We need a removable cover for the tail bay of a survey drone, 60 a year. It lies flush in the body's back and keeps rain off the wiring.

Datum: x forward, y left, z up from the wing plane.
- Opening corners: (−166, ±104) with radius 21, and (−293, ±53) with radius 22.
- Body surface, from the lines supplied: z 64 at (−180, 0), 46 at (−280, 0), 34 at (−277, ±41), 22 at (−186, ±79).
- The frame's seat lies 1.1 mm under that surface. It has M3 inserts at (−184, 0), (−186, ±79) and (−277, ±41), each in a 9.8 mm round sinking 1.55 mm under the surface.
- Foam tape on the seat pushes outward with about 10 N. Suction at 100 km/h adds about 10 N.

It is opened for service and stands in full sun.

About 20 N over five screws is light, so the cover can be a thin shell. It is curved both ways and needs local pads inside, which sintered PA12 gives without a mould at 60 a year.

The outside follows the body's lines. The wall is 0.95 mm, which leaves 0.15 mm over the seat. The edge stands 0.6 mm inside the opening all round, for scatter and paint.

Round each screw a 9 mm pad thickens the wall to 1.4 mm and drops into the frame's sinking. A recess 7.6 mm wide and 0.25 mm deep takes a 7 mm washer, and still leaves 1.15 mm under it. The holes are 3.4 mm for M3. There are no ribs: the surface falls about 41 mm from the centreline to the front outer screws, and that arch stiffens it.

The part in FreeCAD (millimetres):

```python
"""Rear hatch."""

import math
import FreeCAD as App
import Part
from FreeCAD import Vector


def symmetric(*half):
    return (*half, *((x, -y, *rest) for x, y, *rest in half[::-1] if y))


TAIL_X = -372
SLICE_IN = 360
SLICE_OUT = 432
HULL = (  # x, half width, height
    (-430, 0, 0), (TAIL_X, 36, 31), (-280, 59, 46), (-180, 77, 64), (0, 96, 94), (130, 113, 108),
    (220, 124, 105), (300, 114, 87), (380, 86, 64), (425, 55, 45), (452, 0, 0))
WING = (  # y, leading edge, trailing edge, height
    (0, 310, -330, 64), (80, 298, -290, 64), (120, 263, -266, 60), (160, 225, -250, 47), (200, 198, -245, 39), (250, 170, -247, 34),
    (SLICE_IN, 112, -257, 30), (SLICE_OUT, 74, -267, 28), (480, 49, -278, 27), (740, -88, -346, 21), (1000, -225, -414, 15))
BLEND = ((-400, 1), (-350, 1), (-270, 1300), (0, 2200), (250, 3600), (460, 3600))  # x, size of the fillet between hull and wing
TRAILING = 0.6  # half the trailing edge's thickness
HALF_BODY = (*range(0, 126, 6), 127, 135, 144, 154, 165, 177, 190)
HATCH_STATIONS = (*(-y for y in HALF_BODY[:0:-1]), *HALF_BODY)
DRAW, FLARE = 150, ((2, 3), (0.6, 2), (0.1, 1))  # more than the deepest skin; the forming tools' flare, ahead and past the rim
BODY_SKIN = 0.95
HATCH_CORNERS = symmetric((-166, 104, 21), (-293, 53, 22))  # x, y, radius
HATCH_SCREWS = symmetric((-184, 0), (-186, 79), (-277, 41))
HATCH_GAP = 0.6
SPOT_FACE = 0.25
SCREW_PAD_D, SCREW_PAD_T = 9, 1.4  # a hatch is so thick round each screw, and the frame is sunk for it


def cache(function):
    """The function, with its results remembered."""
    known = {}

    def remembered(*args):
        if args not in known:
            known[args] = function(*args)
        return known[args]

    return remembered


@cache
def tangents(rows):
    rates = [[(v - u) / (b[0] - a[0]) for u, v in zip(a, b)] for a, b in zip(rows, rows[1:])]
    between = [[2 * p * q / (p + q) if p * q > 0 else 0 for p, q in zip(a, b)] for a, b in zip(rates, rates[1:])]
    return [r[0] for r in rows], [rates[0], *between, rates[-1]]


def faired(rows, x):
    """The row at x, on fair curves that pass through the given rows and never overshoot them."""
    places, slopes = tangents(rows)
    k = min(max(sum(place <= x for place in places) - 1, 0), len(rows) - 2)
    step = places[k + 1] - places[k]
    t = min(max((x - places[k]) / step, 0), 1)
    return [(1 + 2 * t) * (1 - t) ** 2 * a + t * (1 - t) ** 2 * step * p + t * t * (3 - 2 * t) * b + t * t * (t - 1) * step * q
            for a, b, p, q in zip(rows[k], rows[k + 1], slopes[k], slopes[k + 1])][1:]


def thickness(f):
    """The aerofoil's upper side at the share f of its chord; 1 at its crest."""
    return 3 * math.sqrt(f) * (1 - f) * (1 - 0.4 * f)


HULL_SQUARED = tuple((x, h * h, h / w if w else 0.85) for x, w, h in HULL)  # squares close both ends round


def crown(x, y):
    """Square of the back's height: an elliptical hull, filleted into the wing. Negative outside the plan."""
    square, ratio = faired(HULL_SQUARED, x)
    hull = square - (ratio * y) ** 2 - 70 * max(x - HULL[-1][0], HULL[0][0] - x, 0)
    lead, trail, top = faired(WING, abs(y))
    f = (lead - x) / (lead - trail)
    wing = top ** 2 * (9 * f if f < 0 else 3 * (1 - f) if f > 1 else thickness(f) ** 2)
    (fillet_size,) = faired(BLEND, x)
    return max(hull, wing) + max(fillet_size - abs(hull - wing), 0) ** 3 / (6 * fillet_size ** 2)


@cache
def plan_edge(y, way):
    """x of the leading (way 1) or trailing (way -1) edge."""
    inside = sum(faired(WING, abs(y))[:2]) / 2
    outside = inside + way * 500
    for _ in range(36):
        middle = (inside + outside) / 2
        inside, outside = (middle, outside) if crown(middle, y) > 0 else (inside, middle)
    return inside


def height(x, y):
    """z of the upper surface."""
    lead, trail, _ = faired(WING, abs(y))
    f = min(max((lead - x) / (lead - trail), 0), 1)
    return math.sqrt(max(crown(x, y), 0)) + TRAILING * f * f


def on_skin(x, y):
    """The point of the skin there, and its outward normal."""
    normal = Vector(height(x - 1, y) - height(x + 1, y), height(x, y - 1) - height(x, y + 1), 2)
    return Vector(x, y, height(x, y)), normal.normalize()


def skin_point(u, y):
    x = plan_edge(y, -1) + (plan_edge(y, 1) - plan_edge(y, -1)) * (1 + math.cos(math.pi * u)) / 2
    return Vector(x, y, height(x, y))


@cache
def station(y, count):
    """Points and outward normals of the skin from leading to trailing edge, with a flare past the chord plane at the nose."""
    row = []
    for u in (0, 0.2 / count, 0.5 / count, *(k / count for k in range(1, count + 1))):
        reach = 0.002 + 0.025 * u
        across = skin_point(u, y + 1) - skin_point(u, y - 1)
        along = skin_point(min(u + reach, 1), y) - skin_point(max(u - reach, 0), y)
        row.append((skin_point(u, y), across.cross(along).normalize()))
    nose, outward = row[0]
    # the normal must point out of the upper skin
    return [*((nose + Vector(ahead, 0, -past), outward) for ahead, past in FLARE), *row]


def airframe(stations, depth=0.0):
    """All that lies under the skin, or depth under it: a surface through the stations, drawn on past the chord plane."""
    net = [[point - normal * depth for point, normal in station(y, 48)] for y in stations]
    if depth:
        net = [[*row, row[-1] * 2 - row[-2]] for row in net]
    surface = Part.BSplineSurface()
    surface.interpolate([list(line) for line in zip(*net)])
    return surface.toShape().extrude(Vector(0, 0, -DRAW))


def rounded_polygon(corners, by=0.0):
    """A face with counterclockwise corners (x, y, radius), grown by so much."""
    points = [Vector(x, y, 0) for x, y, _ in corners]
    arcs = []
    for k, (_, _, radius) in enumerate(corners):
        back = (points[k - 1] - points[k]).normalize()
        ahead = (points[(k + 1) % len(points)] - points[k]).normalize()
        inward = (back + ahead).normalize()
        centre = points[k] + inward * (radius / math.sin(back.getAngle(ahead) / 2))
        up = Vector(0, 0, 1)
        arcs.append([centre + way * (radius + by) for way in (up.cross(back), inward * -1, ahead.cross(up))])
    edges = []
    for arc, following in zip(arcs, arcs[1:] + arcs[:1]):
        edges.append(Part.Arc(*arc).toShape())
        edges.append(Part.LineSegment(arc[-1], following[0]).toShape())
    return Part.Face(Part.Wire(edges))


def prism(face, low, high):
    return face.translated(Vector(0, 0, low)).extrude(Vector(0, 0, high - low))


def rod(seat, d, first, last):
    """A cylinder along a seat's normal."""
    point, normal = seat
    return Part.makeCylinder(d / 2, last - first, point + normal * first, normal)


screw_seats = [on_skin(x, y) for x, y in HATCH_SCREWS]
bosses = [rod(seat, SCREW_PAD_D, -SCREW_PAD_T, 1) for seat in screw_seats]
holes = [rod(seat, d, low, 3) for seat in screw_seats for d, low in ((3.4, -4), (7.6, -SPOT_FACE))]

# from the chord plane out through the hatch's skin
cover = prism(rounded_polygon(HATCH_CORNERS, -HATCH_GAP), 1, DRAW)
cover = cover.common(airframe(HATCH_STATIONS))
inside = airframe(HATCH_STATIONS, BODY_SKIN)
for boss in bosses:
    inside = inside.cut(boss)
cover = cover.cut(inside)
for hole in holes:
    cover = cover.cut(hole)

result = cover.removeSplitter()
Part.show(result)
```
